This arm carries one driven wheel of an indoor robot and swings 5.5° down and 6.5° up about an 8 mm pin, in a fork 32.4 mm wide inside. From the pin, with y back and z up, the wheel's fixed axle lies at y 88, z 14.5; its shank is 14.9 mm thick with level flats 13 mm apart. A clamp bar under it has 6.6 mm holes 8 mm either way along the axle and 15 mm across it. A damper eye, 16 mm wide and round on an 8 mm pin, sits at y 133, z 52, and pushes almost straight back with up to 256 N. A brake lies against the outboard face, with M4 threads at y 52 and 124, z 14.5. A 20 mm rubber stop at y 45 reaches up to z 3.5. The tyre, 73 mm outboard of the arm's middle, lifts with up to 225 N, and the motor's reaction is 12 N m. We need 200 a year.

Everything hangs on one axle position, so I mill the arm from a block of 6061-T6, 30 mm wide. With a 1 mm bush flange on each side, that leaves 0.4 mm of play in the fork.

A 20 mm boss surrounds the pivot, bored 10 mm for pressed-in bushes. The beam then cranks up, so that its underside at z 8.8 clears the rubber stop when level and meets it at full droop.

The axle lies in a groove 15.1 mm wide and 12.2 mm deep. Its 13 mm flats stand 0.8 mm proud, so the bar squeezes the axle and not the arm. Above the groove 11.8 mm remains: 12 N m over 30 × 11.8² / 6 = 696 mm³ is 17 MPa. The damper's push, about 29 mm above this section, adds 11 MPa, and the tyre's offset about 16 MPa of shear.

A lug rises to the damper, slotted 16.4 mm for its eye, with 6.8 mm cheeks. The M6 threads are 14 mm deep. Outline corners have an 8 mm radius, which suits a stout cutter.

The part in CadQuery (millimetres):

```python
"""Arm. About its pivot. The axle's flats stand proud of the groove, so that the clamp squeezes them."""

import cadquery as cq


def pair(x, y):
    return [(x, y), (-x, y)]


def four(x, y):
    return pair(x, y) + pair(x, -y)


def moved(points, by):
    return [(x + by[0], y + by[1]) for x, y in points]


PITCH = {3: 0.5, 4: 0.7, 5: 0.8, 6: 1, 8: 1.25, 12: 1}
CLEAR = {3: 3.4, 4: 4.5, 5: 5.5, 6: 6.6, 8: 9}
TYRE_R = 82.5
AXLE_AF = 13
PIVOT_Y = -88
PIVOT_Z = 68
ARM_W, ARM_H, ARM_BOSS, ARM_R, ARM_CRANK, AXLE_PROUD = 30, 24, 20, 8, (14, 34), 0.8
ARM_EYE = (133, 52)
EYE_GAP = 16.4
BRAKE_HOLES = pair(36, 0)
PIN_D = 8
BUSH_D = 10
CLAMP_HOLES = four(8, 15)


def span(size, middle=0):
    return middle - size / 2, middle + size / 2


def tap_drill(d, depth):
    """Diameter and depth of the drilling for a blind thread."""
    return round(d - PITCH[d], 1), depth + 3 * PITCH[d]


def tapped(points, z, d, depth):
    """Blind threads that run up from z."""
    core, deep = tap_drill(d, depth)
    tool = (
        cq.Workplane("XZ")
        .polyline([(0, 0), (d / 2, 0), (d / 2, depth), (core / 2, depth), (core / 2, deep), (0, deep + 0.3 * core)])
        .close()
        .revolve(360, (0, 0, 0), (0, 1, 0))
        .val()
    )
    return cq.Workplane(obj=cq.Compound.makeCompound([tool.moved(cq.Location((x, y, z))) for x, y in points]))


ARM_THREAD = 14
AXLE_AT = (-PIVOT_Y, TYRE_R - PIVOT_Z)  # from the pivot
GROOVE_W, GROOVE_TOP, ARM_LOW = 15.1, AXLE_AT[1] + AXLE_AF / 2, AXLE_AT[1] - AXLE_AF / 2 + AXLE_PROUD
ARM_THREADS, ARM_BRAKE_HOLES = moved(CLAMP_HOLES, (0, AXLE_AT[0])), moved(BRAKE_HOLES, AXLE_AT)
LUG_TOP, LUG_THROAT = ARM_EYE[1] + ARM_BOSS / 2, ARM_EYE[1] - 11


def arm_outline():
    """In y and z: the boss round the pivot, cranked up to the beam, and the lug for the damper."""
    r, (start, end), top = ARM_BOSS / 2, ARM_CRANK, ARM_LOW + ARM_H
    front, back = span(ARM_BOSS, ARM_EYE[0])
    return [(-r, -r), (start, -r), (end, ARM_LOW), (back, ARM_LOW), (back, LUG_TOP), (front, LUG_TOP), (front, top), (end, top), (start, r), (-r, r)]


arm = cq.Workplane("YZ").polyline(arm_outline()).close().extrude(ARM_W / 2, both=True).edges("|X").fillet(ARM_R)

bores = (
    cq.Workplane("YZ")
    .circle(BUSH_D / 2)
    .pushPoints([ARM_EYE])
    .circle(PIN_D / 2)
    .pushPoints(ARM_BRAKE_HOLES)
    .circle(CLEAR[4] / 2)
    .extrude(ARM_W, both=True)
)
groove = (
    cq.Workplane("XY")
    .box(ARM_W + 2, GROOVE_W, GROOVE_TOP, centered=(True, True, False))
    .translate((0, AXLE_AT[0], 0))
)
throat = (
    cq.Workplane("XY")
    .box(EYE_GAP, 2 * ARM_BOSS, LUG_TOP - LUG_THROAT, centered=(True, True, False))
    .translate((0, ARM_EYE[0], LUG_THROAT))
)

result = arm.cut(bores).cut(groove).cut(throat).cut(tapped(ARM_THREADS, ARM_LOW, 6, ARM_THREAD))
```
